This is the central gear of a planetary stage. The carrier of the stage before drives it, and the two float together without a bearing, centred by the planets. Measure from the planets' output face toward the motor.

- Planets: four, 24 teeth, module 0.5, 20 degree pressure angle, 7.4 mm wide, on a 12 mm radius. The stage needs 4:1 with a fixed 72-tooth ring.
- A fixed thrust ring with a 16 mm hole lies at 7.8 to 8.3 mm.
- Driving carrier: 8.88 to 12.3 mm, with a 24-tooth splined hole 12.0 mm across its tooth spaces. It must not work loose.
- The output shaft ends 0.4 mm before the datum; the next gear begins at 12.7 mm.
- Torque up to 2.5 N m, in grease.
- Yearly need: 4,000.

For 4:1 against a 72-tooth ring the sun needs 24 teeth, the same number as the carrier's hole. So one hobbing pass cuts both gear and spline on a solid blank. Over the last 3.42 mm the teeth are turned down from 13 mm to 12.04 mm, which presses into the hole, and the step left behind stops against the carrier.

The full teeth are 8.88 mm long. They cover the planets' whole width and pass through the thrust ring to reach the carrier.

With even sharing each planet takes 2,500 / 6 / 4 = 104 N, roughly 80 MPa at the tooth root. Wear matters more than strength, so I use 16MnCr5, case-hardened. The case is only 0.2 mm deep: the teeth are 0.74 mm thick at the pitch circle, and a deeper case would leave no tough core. The spline's tips are ground after hardening, since the press depends on them.

The part in CadQuery (millimetres):

```python
"""Output sun. z = 0 on the planets' output face, with the motor toward -z; SLICE_Z and CARRIER_Z count from the gearbox's mounting face instead."""

import math
import cadquery as cq

LEAD_IN = 0.3
HOUSING_LENGTH = 17
SLICE = 12.7
SLICE_Z = (-HOUSING_LENGTH, -HOUSING_LENGTH - SLICE)  # output stage, first stage
MODULE = 0.5
PRESSURE_ANGLE = 20
BACKLASH = 0.05
SUN_TEETH = (24, 18)  # output stage 4:1, first stage 5:1
GEAR_PLAY = 0.4
GEAR_CHAMFER = 0.2
GEAR_DEPTH = 3.2
CARRIER_THICK = (4.76, 3.42)
CARRIER_Z = tuple(z - GEAR_DEPTH + GEAR_PLAY + thick for z, thick in zip(SLICE_Z, CARRIER_THICK))  # their output faces
SPLINE_FIT = (0.04, 0.03)  # on the tips: pressed into the carriers and into the coupler
COUPLER_TOP = 1
INPUT_SPLINE_LENGTH = 3.5


def polar(radius, angle):
    return radius * math.cos(math.radians(angle)), radius * math.sin(math.radians(angle))


def gear_points(teeth, root, tip, thickness):
    """One flank of an involute tooth, from its foot to its tip, as (radius, degrees from the tooth's middle)."""
    pitch = MODULE * teeth / 2
    base = pitch * math.cos(math.radians(PRESSURE_ANGLE))

    def involute(r):
        return math.tan(math.acos(base / r)) - math.acos(base / r)

    start = max(base, root)
    return [(r, math.degrees(thickness / 2 / pitch + involute(pitch) - involute(r))) for r in (start, (start + tip) / 2, tip)]


def gear_outline(teeth, root, tip, thickness):
    """Involute teeth with round roots, the first on +x."""
    flank, step = gear_points(teeth, root, tip, thickness), 360 / teeth
    foot, foot_angle = flank[0]
    outline = cq.Workplane("XY").moveTo(*polar(foot, -foot_angle))
    for k in range(teeth):
        middle = k * step
        rising, falling = ([polar(r, middle + hand * a) for r, a in flank] for hand in (-1, 1))
        outline = (
            outline.threePointArc(rising[1], rising[2])
            .threePointArc(polar(tip, middle), falling[2])
            .threePointArc(falling[1], falling[0])
            .threePointArc(polar(root, middle + step / 2), polar(foot, middle + step - foot_angle))
        )
    return outline.close()


def spur_outline(teeth):
    return gear_outline(teeth, MODULE * (teeth / 2 - 1.25), MODULE * (teeth / 2 + 1), MODULE * math.pi / 2 - BACKLASH)


def gear_outside(teeth):
    return MODULE * (teeth + 2)


def spline_outside(stage):
    return MODULE * SUN_TEETH[stage] + SPLINE_FIT[stage]


SUN_LENGTH = (SLICE_Z[0] - GEAR_DEPTH - CARRIER_Z[1], SLICE - COUPLER_TOP - GEAR_DEPTH)  # full teeth
SPLINE_LENGTH = (CARRIER_THICK[1], INPUT_SPLINE_LENGTH)


def sun_profile(stage):
    """(radius, z) from the gear's end, at z = 0, back to the end of its spline."""
    r, s, c = gear_outside(SUN_TEETH[stage]) / 2, spline_outside(stage) / 2, GEAR_CHAMFER
    step, end = -SUN_LENGTH[stage], -SUN_LENGTH[stage] - SPLINE_LENGTH[stage]
    return [(0, 0), (r - c, 0), (r, -c), (r, step), (s, step), (s, end + LEAD_IN), (s - LEAD_IN, end), (0, end)]


stage = 0

blank = cq.Workplane("XZ").polyline(sun_profile(stage)).close().revolve(360, (0, 0, 0), (0, 1, 0))
teeth = spur_outline(SUN_TEETH[stage]).extrude(2 * SLICE, both=True)

result = blank.intersect(teeth)
```
